- The skirt round a lifting deck hides the mechanism and keeps fingers out. It is needed all the way round.
- Datum: underside of the deck's rim plate, aluminium, 644 by 914 mm with corner radii of 68.
- The deck rises 60 mm.
- Inside the skirt stands a fixed guard, 619 by 889 outside. Its top is 23 mm below the datum with the deck down and 83 mm with it up. The skirt must still overlap it by 5 mm.
- A ribbon switch lies under the skirt's edge, 91 mm below the datum with the deck down. The edge must not rest on it.
- Loads: knocks and leaning hands, no payload.
- Dry indoor use; 100 decks a year.

The height is nearly settled by two neighbours. To overlap the guard by 5 mm with the deck up, the wall must reach 88 mm down; to stay off the switch with the deck down, less than 91. It is 89 mm high, which gives 6 mm of overlap and 2 mm of air.

It is 3 mm 5052-H32, which bends well and welds to the aluminium rim. The outside follows the rim's edge, with corners of 68 mm outside and 65 inside. That leaves 9.5 mm to the guard on every side.

A closed ring would be a 3 m blank that traps itself round the bending tool. So the wall is a U with two corners, about 1.5 m long when flat. Two of the same piece, one turned round, meet in the middle of the long sides and are welded there.

CAD program (build123d, mm):

```python
"""Deck wall. Its lower edge lies at z = 0, the underside of the rim at z = 89; Z_DECK and Z_DECK_WALL are heights over the floor."""

from build123d import *

Z_DECK = 436
DECK_X, DECK_Y, DECK_R, DECK_WALL, DECK_T, Z_DECK_WALL = 322, 457, 68, 3, 4, 343


def strip(points, t, r):
    """Section of sheet t thick, lying to the left of the line through points, with bends of inside radius r."""
    line = [Vector(p) for p in points]
    ways = [(b - a).normalized() for a, b in zip(line, line[1:])]
    lefts = [Vector(-w.Y, w.X) for w in (ways[0], *ways, ways[-1])]
    other = [p + (a + b) * (t / (1 + a.dot(b))) for p, a, b in zip(line, lefts, lefts[1:])]
    with BuildSketch() as section:
        Polygon(*line, *other[::-1], align=None)
        for k in range(1, len(line) - 1):
            inside, outside = (other[k], line[k]) if ways[k - 1].cross(ways[k]).Z > 0 else (line[k], other[k])
            fillet(section.vertices().sort_by_distance(inside)[0], r)
            fillet(section.vertices().sort_by_distance(outside)[0], r + t)
    return section.sketch


x = DECK_X
y = DECK_Y
r = DECK_R
end = 0
t = DECK_WALL
height = Z_DECK - DECK_T - Z_DECK_WALL

with BuildPart() as p:
    extrude(strip([(x, end), (x, y), (-x, y), (-x, end)], t, r - t), height)

result = p.part
```
